A truck's steering arm tilts between two steel cheeks, each 10 mm thick, with inner faces 91 mm apart, and three of these pins span the cheeks: two stop the arm and one props its return spring. A stop pin carries a polyurethane tube of 24 mm outside and 90 mm length, to be bought with a bore to suit, and the arm presses on the whole tube; 250 N of hand force 430 mm above the pivot meets the stop only 24 mm from the pivot. The cheeks will be reamed to suit the pin, nothing may stand out beyond them or work loose, and 180 pins are needed a year.

The short lever sets the size. The hand's 250 N x 430 mm is 108 N m, and at 24 mm it becomes 4.5 kN on the pin. Spread over the 90 mm tube between the cheeks, that bends the pin with 63 N m. A 12 mm pin would see 370 MPa, more than plain C45 should bear. At 16 mm it is 156 MPa, and the tube still has a wall of 4 mm.

The pin is 111 mm long, flush with the cheeks' outsides. Its diameter is 16.04 mm for a 16 mm reamed hole, so it is pressed in and needs no head, thread or clip. A 0.6 mm chamfer at each end starts it in the hole.

The spring loads its pin far less, but one size saves a second part. The pins are turned against the centre and zinc plated.

The model, in build123d:

```python
"""Yoke pin."""

import math
from build123d import *

PRESS = 0.02  # the pin's radius is this much over its hole's
YOKE_T = 10
ARM_W = 90
TILLER_STOP = 16


def outline(points):
    """A face through corners (x, y) or (x, y, radius)."""
    corners = []
    for a, b, c in zip(points[-1:] + points, points, points[1:] + points[:1]):
        p, r = Vector(b[:2]), b[2] if len(b) > 2 else 0
        u, v = (Vector(a[:2]) - p).normalized(), (Vector(c[:2]) - p).normalized()
        half = math.radians(u.get_angle(v)) / 2
        corners.append((p + u * r / math.tan(half), p + (u + v).normalized() * (r / math.sin(half) - r), p + v * r / math.tan(half)) if r else (p,))
    with BuildSketch() as face:
        with BuildLine():
            for this, following in zip(corners, corners[1:] + corners[:1]):
                if len(this) == 3:
                    ThreePointArc(*this)
                if (following[0] - this[-1]).length > 1e-6:
                    Line(this[-1], following[0])
        make_face()
    return face.sketch


def broken(profile):
    """A turned profile (diameter, z) or (diameter, z, chamfer) as corners (radius, z)."""
    at, out = [Vector(p[0] / 2, p[1]) for p in profile], []
    for p, a, b, c in zip(profile, at[-1:] + at, at, at[1:] + at[:1]):
        out += [b + (q - b).normalized() * p[2] for q in (a, c)] if len(p) > 2 else [b]
    return [(p.X, p.Y) for p in out]


def section(profile):
    """The half section that is revolved about z."""
    with BuildSketch(Plane.XZ) as half:
        add(outline(broken(profile)))
    return half.sketch


YOKE_X = ARM_W / 2 + 0.5
YOKE_PIN = [(0, 0), (TILLER_STOP + 2 * PRESS, 0, 0.6), (TILLER_STOP + 2 * PRESS, 2 * (YOKE_X + YOKE_T), 0.6), (0, 2 * (YOKE_X + YOKE_T))]

with BuildPart() as part:
    revolve(section(YOKE_PIN), Axis.Z)

result = part.part
```
